In a repeating pipette this lever carries a pawl that drives a rack down each time the thumb presses, with up to 20 N at 40 mm from the pivot. Taking the pivot, a 2 mm pin, as datum: the pawl hangs on a second 2 mm pin, 15.8 mm away and 15° above the horizontal, and its sleeve is 10.8 mm long; a 4.4 mm wide rack and the 4.2 mm wide leaf of its cover pass through the middle, in front of the pivot, while the cover's body, 8 mm wide, stays at least 7 mm above the pivot; a 9.6 mm wide shutter, which rises with the rack, passes 18.8 to 20 mm in front of the pivot; bearings stand 16.8 mm apart. Two return springs, 4.2 mm inside, push up 10 mm in front and 7.2 mm to each side. One end of the pawl's spring presses down on the lever, about 10 mm in front and 4.9 mm to one side. The lever leaves the case through two slots, 4.75 to 8.45 mm from the middle, whose ends allow 30° of swing. Outside, a knob has two tapered pockets in line with the slots, ending 37.5 mm in front of the pivot, with catch edges at 35.45 mm on their inner sides. 20,000 a year are required.

Rack, leaf and shutter run through the middle, so the lever is a fork: two legs 2.7 mm thick and 11 mm apart, joined by a 4.8 mm tube round the pivot. The sleeve of the pawl fits between the legs with 0.2 mm of play.

- The legs are 4.5 mm high where they pass the slots. Their flat undersides land on the slots' ends, which fixes the end of every stroke.
- In front, each leg becomes a tang, 3.7 mm high, with a 0.5 mm barb on its inner side. The tangs spring apart and snap into the knob. At their roots, 20 N × 14.6 mm over 12.3 mm³ gives 24 MPa.
- A 2.6 mm stud on each side rocks on its return spring, and a tapered peg below it keeps the spring in place. The studs reach 2 mm inward of the legs, and the pawl's spring lies on one of them.

Moulded PBT-GF30 gives the stiffness. The two pin holes are drilled in a jig after moulding, because their distance sets the stroke.

The model, in OpenSCAD:

```openscad
// Drive lever. A fork that straddles the rack and carries the pawl. Its tangs spring apart to snap into the knob.

$fn = 96;

PIN_CLOSE = 2.05;
BARB = 0.5;
PIVOT_Y = 8;
PIVOT_Z = 128.5;
SWING = 30;
PAWL_ARM = 15.8;
LEG_X = [5.5, 8.2];
LEG_Z = [134.5, 139];
TANG_Z = 135.3;
TANG_ROOT = -15.4;
TANG_BARB = -27.5;
TANG_END = -29.5;
STUD_Y = -2;
STUD_Z = 130.4;
STUD_R = 1.3;
RETURN_X = 7.2;
COVER_HALF = 4;
eps = 0.01;

function polar(r, angle, centre = [0, 0]) = centre + r * [cos(angle), sin(angle)];

PAWL = polar(PAWL_ARM, 180 - SWING / 2, [PIVOT_Y, PIVOT_Z]);
PAWL_Y = PAWL[0];
PAWL_Z = PAWL[1];

drilled = true;

inner = LEG_X[0];
outer = LEG_X[1];

// Moves the origin to (y, z), here the pivot. All places in this program are measured in the pipette's handle: x across, y back from the tip's axis, z up from the handle's foot.
module about(y, z) {
    translate([0, -y, -z]) children();
}

module cross_bar(y, z, d, x0, x1) {
    translate([x0, y, z]) rotate([0, 90, 0]) cylinder(d = d, h = x1 - x0);
}

// Leg seen from the side, y across and z up
module leg_side() {
    polygon([
        polar(2.2, 240, [PIVOT_Y, PIVOT_Z]),
        polar(2.2, 55, [PIVOT_Y, PIVOT_Z]),
        [-2, 136.2],
        [-9, LEG_Z[1]],
        [TANG_ROOT, LEG_Z[1]],
        [TANG_END, LEG_Z[1] - 0.3],
        [TANG_END, TANG_Z + 0.3],
        [TANG_ROOT, TANG_Z],
        [TANG_ROOT, LEG_Z[0]],
        [-11, LEG_Z[0]],
        [PAWL_Y, 130.6],
        [1.5, 130.6]
    ]);
    translate([PAWL_Y, PAWL_Z]) circle(2.4);
}

// Leg seen from above, with the barb at the end of its tang
module leg_plan() {
    polygon([
        [inner, 12],
        [inner, TANG_BARB],
        [inner - BARB, TANG_BARB],
        [inner - BARB, TANG_BARB - 0.4],
        [inner + 0.2, TANG_END],
        [inner + 1.4, TANG_END],
        [outer, TANG_ROOT],
        [outer, 12]
    ]);
}

module leg() {
    intersection() {
        translate([inner - BARB - eps, 0, 0])
            rotate([90, 0, 90])
                linear_extrude(outer - inner + BARB + 2 * eps) leg_side();
        translate([0, 0, PIVOT_Z])
            linear_extrude(30, center = true) leg_plan();
    }
    cross_bar(STUD_Y, STUD_Z, 2 * STUD_R, COVER_HALF - 0.5, RETURN_X + 2.6); // rocks on the return spring; on one side, its inner end bears the pawl's spring
    translate([RETURN_X, STUD_Y, STUD_Z - 1.8])
        cylinder(r1 = 0.7, r2 = 1.2, h = 3.6, center = true);
}

about(PIVOT_Y, PIVOT_Z)
    difference() {
        union() {
            leg();
            mirror([1, 0, 0]) leg();
            cross_bar(PIVOT_Y, PIVOT_Z, 4.8, -outer, outer);
        }
        if (drilled) {
            cross_bar(PIVOT_Y, PIVOT_Z, PIN_CLOSE, -9, 9);
            cross_bar(PAWL_Y, PAWL_Z, PIN_CLOSE, -9, 9);
        }
    }
```
